- Joins a boat fishing reel to its rod, in salt spray.
- Above it is a flat seat on the reel's aluminium frame, 25 mm wide across the rod. Four M3 screws come down through the seat, on centres 23 mm along the rod and 18 mm across it. They reach 3 mm below the seat.
- Below it are rod tubes of 18 to 22 mm diameter. The seat's hoods take a foot 60 to 64 mm long and up to 16 mm wide, with tips 1 to 1.5 mm thick. Over the middle 30 mm, between the hoods, it may be wider.
- The reel should sit low: the tube's crown no more than 8 mm under the frame's seat.
- Worst load: 108 N of line pull along the rod, 52.5 mm above the frame's seat.
- 10,000 a year.

The foot has to be thin at the tips, arched below and flat on top, and it lives in salt. I investment-cast it in 316 stainless, which gives the arch and the ears without milling, then tap and polish it.

The underside has an 11 mm radius: it beds fully on a 22 mm tube and rests along the crown of a smaller one. It is 62 mm long and narrows from 14 mm to 12 mm at the tips, which are 1.2 mm thick. The crown lies 5.5 mm below the frame.

The line's moment pulls each screw of a pair with 108 × 52.5 / 23 / 2 = 123 N. Four ears, 3.2 mm thick, give the screws 3 mm of thread.

The tube's crown is 5.5 mm lower, so the lever there is 58 mm and each tip takes 108 × 58 / 62 = 101 N. The foot thickens steadily inwards, so bending peaks about 5 mm from the tip, near 50 MPa at the arch's lower edges. That is about a quarter of the steel's yield. A pocket in the top, 25 × 10 mm, saves mass and leaves 1.7 mm over the crown.

The model, in OpenSCAD:

```openscad
// Foot.

$fn = 96;
eps = 0.01;

FOOT_SCREW_PITCH = [23, 18];
FOOT_L = 62;
FOOT_WAIST = 24;
FOOT_W = 14;
FOOT_TIP_W = 12;
FOOT_T = 5.5;
FOOT_TIP_T = 1.2;
ROD_R = 11;
FOOT_PLATE = [29, 24, 3.2];
FOOT_SCREWS = [for (i = [-1, 1], k = [-1, 1]) [i * FOOT_SCREW_PITCH[0] / 2, k * FOOT_SCREW_PITCH[1] / 2]];

module rounded_rect(size, r) {
    offset(r = r) offset(delta = -r) square(size, center = true);
}

module foot_plan() {
    side = [[FOOT_L / 2, FOOT_TIP_W / 2], [FOOT_WAIST / 2, FOOT_W / 2], [-FOOT_WAIST / 2, FOOT_W / 2], [-FOOT_L / 2, FOOT_TIP_W / 2]];
    points = concat(side, [for (p = side) -p]);
    // only the tips are rounded, the waist keeps its corners
    hull() {
        offset(r = 2) offset(delta = -2) polygon(points);
        square([FOOT_WAIST, FOOT_W], center = true);
    }
}

module foot_casting() {
    length = FOOT_PLATE[0];
    width = FOOT_PLATE[1];
    thickness = FOOT_PLATE[2];
    rod_z = -FOOT_T - ROD_R;
    pocket_depth = FOOT_T - 1.7;
    taper = 3;

    difference() {
        union() {
            intersection() {
                translate([0, 0, rod_z])
                    rotate([0, -90, 0])
                        rotate_extrude($fn = 360)
                            polygon([
                                [ROD_R, -FOOT_L / 2 - 1],
                                [ROD_R, FOOT_L / 2 + 1],
                                [ROD_R + FOOT_TIP_T - 0.2, FOOT_L / 2 + 1],
                                [ROD_R + FOOT_T - 0.5, length / 2 + 1],
                                [ROD_R + FOOT_T - 0.5, -length / 2 - 1],
                                [ROD_R + FOOT_TIP_T - 0.2, -FOOT_L / 2 - 1]
                            ]);
                translate([0, 0, -ROD_R])
                    linear_extrude(ROD_R)
                        foot_plan();
            }

            // leaves four ears
            translate([0, 0, -thickness])
                linear_extrude(thickness)
                    difference() {
                        rounded_rect([length, width], 3);
                        for (k = [-1, 1])
                            translate([0, k * width / 2])
                                rounded_rect([FOOT_SCREW_PITCH[0] - 7, width - FOOT_W - 0.4], 2);
                    }
        }

        // lightening pocket
        hull()
            for (i = [-1, 1], k = [-1, 1])
                translate([i * ((length - 4) / 2 - 2), k * ((FOOT_W - 4) / 2 - 2), -pocket_depth])
                    cylinder(h = pocket_depth + eps, r1 = 2 - pocket_depth * tan(taper), r2 = 2 + eps * tan(taper));
    }
}

module screw_holes() {
    for (p = FOOT_SCREWS)
        translate([p[0], p[1], -FOOT_T])
            cylinder(h = FOOT_T + eps, r = 1.5);
}

difference() {
    foot_casting();
    screw_holes();
}
```
